Three of these gears share the load in a small reducer. Each runs between a 12-tooth sun, 12 mm away, and an 84-tooth internal ring on the sun's axis. All teeth are module 0.5 at 20°. Those of the sun and the ring are thinned by 0.012 mm each. The sun has a profile shift of +0.4 and the ring matches a planet shifted by -0.4.

Each gear turns on a needle cage, 5 mm outside and 6.8 mm long, between two washers of 7 mm diameter that stand 7 mm apart. From the lower washer, the ring's teeth span 0.25 to 6.75 mm and the sun's span 0 to 7 mm.

At peak, each mesh pushes with 198 N, so the needles carry 396 N. The gear turns at up to 945 rpm on its pin, in both directions, in grease. Each mesh may have about 0.025 mm of backlash. Make 6,000 a year.

The tooth count follows from the neighbours: (84 - 12) / 2 = 36. A shift of -0.4 keeps the 12 mm centre distance with the shifted sun, and gives a tip diameter of 18.6 mm.

The needles run directly in the bore, so it must be a hard raceway. I use 16MnCr5, turned, hobbed on its bore and case-hardened, with bore and thrust faces ground after hardening. The bore is 5.01 mm.

Teeth 6 mm wide stay inside both mating gears at either end of the float. The load of 198 / (6 × 0.5) is 66 N/mm², or about 200 MPa at the root with a form factor of 3. That is modest for hardened teeth that bend both ways.

A 7 mm hub stands 0.4 mm beyond the teeth on each side. It runs on the washers, keeps the teeth off the walls and leaves 0.2 mm of float. Each tooth is thinned by 0.012 mm, as its mates are, for 0.024 mm of backlash in each mesh.

The part in FreeCAD (millimetres):

```python
"""Planet."""

import FreeCAD as App
import Part
from FreeCAD import Vector
from math import acos, cos, degrees, pi, radians, sin, tan

edge_break = 0.15
slide = 0.01
module, pressure_angle = 0.5, 20
planet_teeth = 36
sun_shift = 0.4  # planets and ring take it negative
thinning = 0.012  # off each tooth of planet, sun and ring: 0.024 of backlash in each mesh, which is 6.9 arcmin at the reducer's output
planet_w = 6
cage_d = 5
cage_l = 6.8
planet_bore = cage_d + slide  # fit G6, the needles' running clearance
washer_d = 7


def polar(r, angle):
    return Vector(r * cos(radians(angle)), r * sin(radians(angle)), 0)


def spaced(count):
    return [360 * k / count for k in range(count)]


def circles(shape, d):
    return [e for e in shape.Edges if isinstance(e.Curve, Part.Circle) and abs(2 * e.Curve.Radius - d) < 1e-6]


def arc(r, start, size):
    return Part.Arc(polar(r, start), polar(r, start + size / 2), polar(r, start + size)).toShape()


def gear_outline(m, teeth, shift, thin):
    """Involute teeth, the first centred on +X."""
    alpha = radians(pressure_angle)
    base_r = m * teeth / 2 * cos(alpha)
    root_r = m * (teeth - 2.5 + 2 * shift) / 2
    tip_r = m * (teeth + 2 + 2 * shift) / 2
    foot_r = max(base_r, root_r)
    involute = lambda a: tan(a) - a
    half = lambda r: degrees((pi / 2 + 2 * shift * tan(alpha) - thin / m) / teeth + involute(alpha) - involute(acos(base_r / r)))
    flank = [(r, half(r)) for r in (foot_r + (tip_r - foot_r) * part for part in (0, 0.1, 0.35, 0.65, 1))]
    foot, tip, step = flank[0][1], flank[-1][1], 360 / teeth
    edges = []
    for a in spaced(teeth):
        for side in (-1, 1):
            tooth_side = []
            if foot_r > root_r:
                tooth_side.append(Part.makeLine(polar(root_r, a + side * foot), polar(foot_r, a + side * foot)))
            curve = Part.BSplineCurve()
            curve.interpolate([polar(r, a + side * h) for r, h in flank])
            tooth_side.append(curve.toShape())
            if side < 0:
                edges += tooth_side
                edges.append(arc(tip_r, a - tip, 2 * tip))
            else:
                edges += tooth_side[::-1]
                edges.append(arc(root_r, a + foot, step - 2 * foot))
    return Part.Face(Part.Wire(edges))


planet_hub_h = (cage_l - planet_w) / 2

outline = gear_outline(module, planet_teeth, -sun_shift, thinning)
outline.translate(Vector(0, 0, planet_hub_h))
planet = outline.extrude(Vector(0, 0, planet_w))
planet = planet.fuse(Part.makeCylinder(washer_d / 2, cage_l))
planet = planet.cut(Part.makeCylinder(planet_bore / 2, cage_l + 2, Vector(0, 0, -1)))
planet = planet.makeChamfer(edge_break, circles(planet, planet_bore))

result = planet
Part.show(result)
```
